A prosthetic forearm screws onto the hollow wrist ball by an M32 × 1 thread, and this part must keep that joint from working loose. Measured along the axis from the ball's centre, the ball's shoulder lies at 5.5 mm, its full thread runs from 7 to 21 mm, and the forearm's threaded metal cup, 35.5 mm outside, begins at 12.5 mm. Trim lips on the forearm reach 4 mm forward of the cup's face and leave a 39.6 mm bore. They run round the underside, over about 155°, and leave the rest of the ring open. The wearer turns the hand against 2.2 N m of friction, in both directions, many times a day. The part is in plain sight and meets sweat. It must come undone with a simple hand tool when the wrist is serviced. Ten are needed a year.

The simplest lock is a second nut on the same thread, tightened against the cup. To resist 2.2 N m at the contact's mean radius of about 17 mm, the faces must carry 130 N of friction. At a coefficient of 0.15 that asks for roughly 900 N of clamp, which a hand spanner gives on a fine thread.

The ring is 7 mm long and fills the space between shoulder and cup. The ball's run-out takes 1.5 mm of that, so 5.5 mm of thread engage. At 39 mm outside it passes under the trim lips with 0.3 mm to spare all round.

Flats would spoil a visible band, so a pin spanner takes it by one of four blind holes, 3 mm wide and 2 mm deep, halfway along the rim. One hole is not enough: it spans 7.5 to 10.5 mm from the ball's centre, the lips cover all from 8.5 mm on, and the threads' starts decide where it stops, so on nearly half the rings a lip would keep the spanner out. Two opposite holes always leave one open, but it can lie so near a lip that the spanner's hook has no room on that side. Of four, 90° apart, at least two always stand open, and the hook finds some 110° of free rim whichever way it turns the ring. The ring is turned from 6061 bar with 0.6 mm chamfers on its outer edges, drilled in a jig, and anodised in colour against sweat.

CAD program (CadQuery, mm):

```python
"""Wrist ring. Locks the ball's thread against the cup; a pin spanner takes it by one of the four holes in its rim, the first on +X."""

import cadquery as cq

SPIGOT_D = 32
BALL_SHOULDER = 5.5
WRIST_RING_D = 39
WRIST_RING_L = 7
SPANNER_HOLE = (3, 2)  # diameter, depth
SPANNER_HOLES = 4  # the forearm's trim lips always leave two of them open

POINT = 0.3  # a drill's point, in diameters
SPANNER_AT = (WRIST_RING_D / 2, 0, BALL_SHOULDER + WRIST_RING_L / 2)

ring = (
    cq.Workplane("XY", origin=(0, 0, BALL_SHOULDER))
    .circle(WRIST_RING_D / 2)
    .extrude(WRIST_RING_L)
    .edges("%CIRCLE")
    .chamfer(0.6)
    .faces(">Z")
    .workplane()
    .hole(SPIGOT_D)
)

d, depth = SPANNER_HOLE
hole = (
    cq.Workplane("XY", origin=SPANNER_AT)
    .polyline([(0, 0), (0, d / 2), (-depth, d / 2), (-depth - POINT * d, 0)])
    .close()
    .revolve(360, (0, 0, 0), (1, 0, 0))
)
for k in range(SPANNER_HOLES):
    ring = ring.cut(hole.rotate((0, 0, 0), (0, 0, 1), 360 / SPANNER_HOLES * k))

result = ring
```
